- Turns the three contact arms of an 80 A breaker together and insulates them from each other.
- Datum: its axis, contacts closed; x toward the contacts, z up. Poles at y 0 and ±30 mm.
- Bearings: 11.2 mm, in case walls at y ±14.3 to ±16.3.
- Arms: 3 mm thick, on 3 mm pins at x 18, z 7; the tail reaches 14 mm behind the pin and 6.1 mm below it. On the bar they swing from 10° tip down, with the contacts open, to 17° tip up, when a fault current throws them. Contact force 11 N each at x 36.5.
- Contact springs: 5.6 mm outside, under the arms at x 10, foot at z -7.8.
- Drive links: 1.2 mm thick, on the middle arm's pin at y ±5.25.
- Braids pass over the bar at each pole.
- Steel frame of the mechanism, live with the middle pole: its sides, at y ±12 to ±13.5, stand 0.3 mm off the necks.
- Opens by 32°; case floor for a stop 8.6 mm below the axis, at y ±16.7 to ±23.
- Creepage between poles: 12.5 mm. Arcs burn close by.
- 10,000 operations; 100,000 a year.

Three live arms on one shaft, next to arcs, call for a stiff insulator that does not melt. The bar is bakelite, compression moulded and parted on its axis.

Round necks of 11 mm run in the case walls. Each outer arm twists its neck with 11 x 36.5 = 400 N·mm. That is 3 MPa even where the neck is flattened to 8.7 mm for the braids.

A collar beside each bearing stands 3 mm above the neck, which adds 6 mm to the leakage path. The bar needs it: from the live frame at y 13.5 to the flat under an outer braid at y 22 is only 8.5 mm, and the collar makes that 14.5 mm, against 12.5 mm asked. Their heels, 13 mm behind the axis, land on the case floor and end the 32° opening; the roots have 3 mm radii against the blow.

Each block has a slot for its arm and a pocket for the spring. The middle block is cut back to ±4.5 mm for the links. The 3.1 mm pin holes are drilled in line after moulding, so that the three arms share one axis.

The deep rear part of each arm slot sets the underside of the nose. The slot reaches down to z -2.0 and the underside lies at z -3.8 near x 18, which leaves 1.8 mm. A nose 1.5 mm shallower would leave a skin of only 0.35 mm there. That is too thin to mould soundly in bakelite, and a flake could fall among the contacts.

CAD program (CadQuery, mm):

```python
"""Crossbar."""

from math import cos, radians, sin, tan
import cadquery as cq

WIDTH = 91
PITCH = 30
POLES, BOTH = (-PITCH, 0, PITCH), (-1, 1)
DRAFT = 0.6
CRANK = (18, 7)
WIPE = 10
BLOW_OFF = 17
LINK_T = 1.2
LOWER_Y = 5.25
ARM_T = 3
NECK_D = 11
BLOCK_HALF = 6
HEEL = (-13, -2)
TAIL_D = 3
PLAY = 0.1
POCKET, ARM_UNDER, ARM_TAIL, ARM_REST = (10, -7.8), -5, -14, 6.5  # contact spring from the shaft, arm from its pin


def turn(p, angle):
    x, z, a = p[0], p[1], radians(angle)
    return x * cos(a) + z * sin(a), -x * sin(a) + z * cos(a)


CONTACT_SPRING = (0.8, 5.6, 4.5, 12.3, 10.6)
ARM_SEAT = [turn((x, POCKET[1] + CONTACT_SPRING[4] - CRANK[1]), -WIPE) for x in (-11.5, -5)]  # square to the contact spring


def sketch(corners):
    points = [c[:2] for c in corners]
    s = cq.Sketch().polygon([*points, points[0]])
    for x, y, *r in corners:
        if r:
            s = s.reset().vertices(cq.selectors.NearestToPointSelector((x, y, 0))).fillet(r[0])
    return s.reset()


def across(corners, width, y=0):
    """A side view (x, z), extruded both ways from y."""
    return cq.Workplane("XZ", origin=(0, y + width / 2, 0)).placeSketch(sketch(corners)).extrude(width)


def block(xs, ys, z0, z1):
    """A drafted block that narrows from z0 down to z1."""
    return (
        cq.Workplane("XY")
        .rect(xs[1] - xs[0], ys[1] - ys[0])
        .extrude(z0 - z1, taper=DRAFT)
        .rotate((0, 0, 0), (1, 0, 0), 180)
        .translate((sum(xs) / 2, sum(ys) / 2, z0))
    )


def cone(x, y, d, z0, z1):
    h = z0 - z1
    return cq.Solid.makeCone(d / 2, d / 2 - h * tan(radians(DRAFT)), h, cq.Vector(x, y, z0), cq.Vector(0, 0, -1))


def span(middle, half):
    return middle - half, middle + half


def wafer(corners, y, half):
    """A side view with draft on both flanks, away from z = 0."""
    thin = half - 15 * tan(radians(DRAFT))
    flanks = (
        cq.Workplane("YZ", origin=(-30, 0, 0))
        .polyline([(y - half, 0), (y - thin, -15), (y + thin, -15), (y + half, 0), (y + thin, 15), (y - thin, 15)])
        .close()
        .extrude(60)
    )
    return across(corners, 2 * half + 2, y).intersect(flanks)


def crossbar_body():
    nose = CRANK[0] + ARM_REST
    neck = PITCH - 2 * BLOCK_HALF + 1
    body = cq.Workplane("XY")
    for s in BOTH:
        body = body.union(cq.Workplane("XZ", origin=(0, s * PITCH / 2 + neck / 2, 0)).circle(NECK_D / 2).extrude(neck))
    for y in POLES:
        body = body.union(wafer([(-5.8, 0), (-5.6, -9.6, 5), (14.5, -9.6, 1.5), (15.5, -4, 1.5), (nose - 0.1, -3.3, 1), (nose, 0), (nose - 0.2, 11.5, 5), (13.5, 11.5, 4),  # the nose keeps 1.8 under the arm slot
                                 (12.5, 3.2, 1), (-5.7, 3.2, 2)], y, BLOCK_HALF))
    for y in POLES:  # the braids pass over the bar
        body = body.cut(block(span(0, 6), span(y, BLOCK_HALF + 2), 7, 3.2))
    for y in (-19.2, 19.2):  # creepage collars; their heels stop the opening
        body = body.union(wafer([(HEEL[0] - 0.1, 0), HEEL, (-8.5, -2.5, 3), (-6, -8.5, 4), (8.3, -8.5, 6), (8.5, 0), (8.3, 8.5, 6), (-6, 8.5, 5), (HEEL[0], 2)], y, 2.3))
    return body


def crossbar_moulding():
    """Spring pockets lie ahead of the bar, and the arm slots cut into its front."""
    rest = CRANK[1] + ARM_UNDER / cos(radians(WIPE)) - ARM_REST * tan(radians(WIPE))  # the open arm rests on the nose's front edge
    blown = CRANK[1] + turn(ARM_SEAT[0], -BLOW_OFF)[1]  # a fault current throws its tail down to here
    body = crossbar_body()
    for y in POLES:
        body = (
            body.cut(block((POCKET[0], PITCH), span(y, ARM_T / 2 + 0.3), 12, rest))
            .cut(block((CRANK[0] + ARM_TAIL - 1.2, CRANK[0]), span(y, ARM_T / 2 + 0.3), 12, blown))
            .cut(cone(POCKET[0], y, CONTACT_SPRING[1] + 0.8, 12, POCKET[1]))
        )
    side = block((POCKET[0], PITCH), (LOWER_Y - LINK_T / 2 - 0.2, BLOCK_HALF + 1), 12, 3.2)
    return body.cut(side).cut(side.mirror("XZ"))


shaft = cq.Workplane("XZ", origin=(CRANK[0], WIDTH / 2, CRANK[1])).circle((TAIL_D + PLAY) / 2).extrude(WIDTH)

result = crossbar_moulding().cut(shaft)
```
